In a robot's joint drive, the rear end of the motor shaft needs a support that also carries the brake.

- It sits in the motor housing's 101 mm bore. Its front face, toward the motor, is the datum. The housing has three radial countersunk holes for M3 screws, 120° apart from 30° on, 7 mm behind the datum.
- Shaft bearing: 30 × 47 × 9 mm, flush with the datum. A wave spring behind its outer ring needs 3 mm and pushes with 320 N.
- Brake: flat flange, four M3 screws from behind on a 76 mm circle, the first at 45°. Brake torque is 5 N m.
- The motor's lead, 6 mm in all and made of loose 1.4 mm cores, passes at 180° and 37.5 mm radius in an 8 mm rubber sleeve. Its plug, 21.7 × 7.4 mm, is already fitted.
- Up to 16 mm of depth is free.
- Needed: 1,200 a year.

The bearing seat must run true to the outside, so this is a turned disc of 6061, 100.96 mm in diameter for the 101 mm bore.

Its thickness adds up from what it holds: 9 mm of bearing, 3 mm of spring and a 2 mm web behind, 14 mm in all. The web carries 320 N round a 47 mm circle, 320 / (π × 47 × 2) = 1.1 MPa. Its 32 mm hole lets the shaft through to the brake.

The same 14 mm leaves metal round three radial M3 threads at mid-thickness. They hold the plate from outside and take no length from the motor. Four M3 threads run through from the rear face for the brake.

The lead's plug would not pass an 8 mm hole. A slot 3.2 mm wide therefore opens the hole to the plate's edge. The cores are laid in one after another, and the slit sleeve follows.

CAD program (FreeCAD, mm):

```python
"""Rear plate 32. Its front face, the datum, lies at z = 100; +z runs toward the brake."""

import math
import FreeCAD as App
import Part
from FreeCAD import Vector

PILOT_PLAY = 0.04  # on the diameter, off the shaft
LEAD_IN = 0.5
PLATE_SCREWS = 3
CARRIER_SCREWS = 4
PITCH = {2: 0.4, 2.5: 0.45, 3: 0.5, 4: 0.7, 5: 0.8, 6: 1, 8: 1.25}
SUNK = 0.3  # a countersunk head below a round skin

WAVE_SPRING = 3
LEAD_SLEEVE = 1  # wall of the grommet round the motor's lead
LEAD_ANGLE, LEAD_SLOT = 180, 3.2  # the motor's lead passes the rear plate here; its cores are laid in through a slot, with their plug on
PLATE_SCREW_ANGLE = 30

# z = 0 is the torque disc's face on the driven link; +z runs through gear and motor to the boards.
disc = 12  # thickness
spline = 14  # circular spline: width
cup = 24  # flexspline: length before the teeth
housing = (107, 15)  # motor housing: outside, front wall
motor = (100, 20, 6)  # outside, stack, end winding
bearing = (30, 47, 9)  # motor bearings: bore, outside, width
brake = (68, 76)  # outside, screw circle
lead = 6  # diameter of the motor's lead

spline_z = disc + cup
front_z = spline_z + spline
wall_z = front_z + housing[1]
stack_z = wall_z + 1 + motor[2]
plate_z = stack_z + motor[1] + motor[2] + 2
plate = bearing[2] + WAVE_SPRING + 2
brake_z = plate_z + plate
register = motor[0] + 1  # the motor housing's bore for rear plate and carrier

Y, Z = Vector(0, 1, 0), Vector(0, 0, 1)


def broken(points):
    """The corners of a half section; a third number chamfers that corner."""
    out = []
    for before, point, after in zip([points[-1], *points], points, [*points[1:], points[0]]):
        if len(point) == 2:
            out.append(point)
            continue
        for other in (before, after):
            share = point[2] / math.dist(point[:2], other[:2])
            out.append((point[0] + (other[0] - point[0]) * share, point[1] + (other[1] - point[1]) * share))
    return out


def turned(points):
    """A turned piece, from (radius, z) corners."""
    corners = [Vector(r, 0, z) for r, z in broken(points)]
    return Part.Face(Part.makePolygon(corners + corners[:1])).revolve(Vector(), Z, 360)


def radial(radius, angle, z):
    """A place on a round skin, with its z pointing outward."""
    return App.Placement(Vector(), App.Rotation(Z, angle)) * App.Placement(Vector(radius, 0, z), App.Rotation(Y, 90))


def tapped(thread, depth):
    """Cutter for a blind tapped hole below z = 0, with the tap drill's run-on and point."""
    core, end = (thread - PITCH[thread]) / 2, depth + 2 * PITCH[thread]
    return turned([(0, 0), (thread / 2, 0), (thread / 2, -depth), (core, -depth), (core, -end), (0, -end - 0.6 * core)])


def plate_screw_places():
    return [radial(housing[0] / 2 - 0.2 - SUNK, PLATE_SCREW_ANGLE + 360 * k / PLATE_SCREWS, plate_z + plate / 2) for k in range(PLATE_SCREWS)]


def rear_plate_profile():
    r, seat, floor = (register - PILOT_PLAY) / 2, bearing[1] / 2, plate_z + bearing[2] + WAVE_SPRING
    return [(seat, plate_z, LEAD_IN), (r, plate_z, 0.25), (r, brake_z, 0.3), (bearing[0] / 2 + 1, brake_z), (bearing[0] / 2 + 1, floor), (seat, floor)]


part = turned(rear_plate_profile())

# They clamp carrier and brake on the rear plate.
carrier_screw = Part.makeCylinder(1.5, plate + 2, Vector(brake[1] / 2, 0, plate_z - 1))
part = part.cut([carrier_screw.rotated(Vector(), Z, 45 + 360 * k / CARRIER_SCREWS) for k in range(CARRIER_SCREWS)])

# The motor's leads rise here, between brake and housing.
lead_radius = brake[0] / 2 + 3.5
lead_hole = lead + 2 * LEAD_SLEEVE
hole = Part.makeCylinder(lead_hole / 2, plate + 2, Vector(lead_radius, 0, plate_z - 1))
slot = Part.makeBox(register / 2, LEAD_SLOT, plate + 2, Vector(lead_radius, -LEAD_SLOT / 2, plate_z - 1))
part = part.cut(hole.rotated(Vector(), Z, LEAD_ANGLE))
part = part.cut(slot.rotated(Vector(), Z, LEAD_ANGLE)).removeSplitter()

cutter = tapped(3, 9)
part = part.cut([cutter.transformed(place.toMatrix()) for place in plate_screw_places()])

result = part.removeSplitter()
Part.show(result)
```
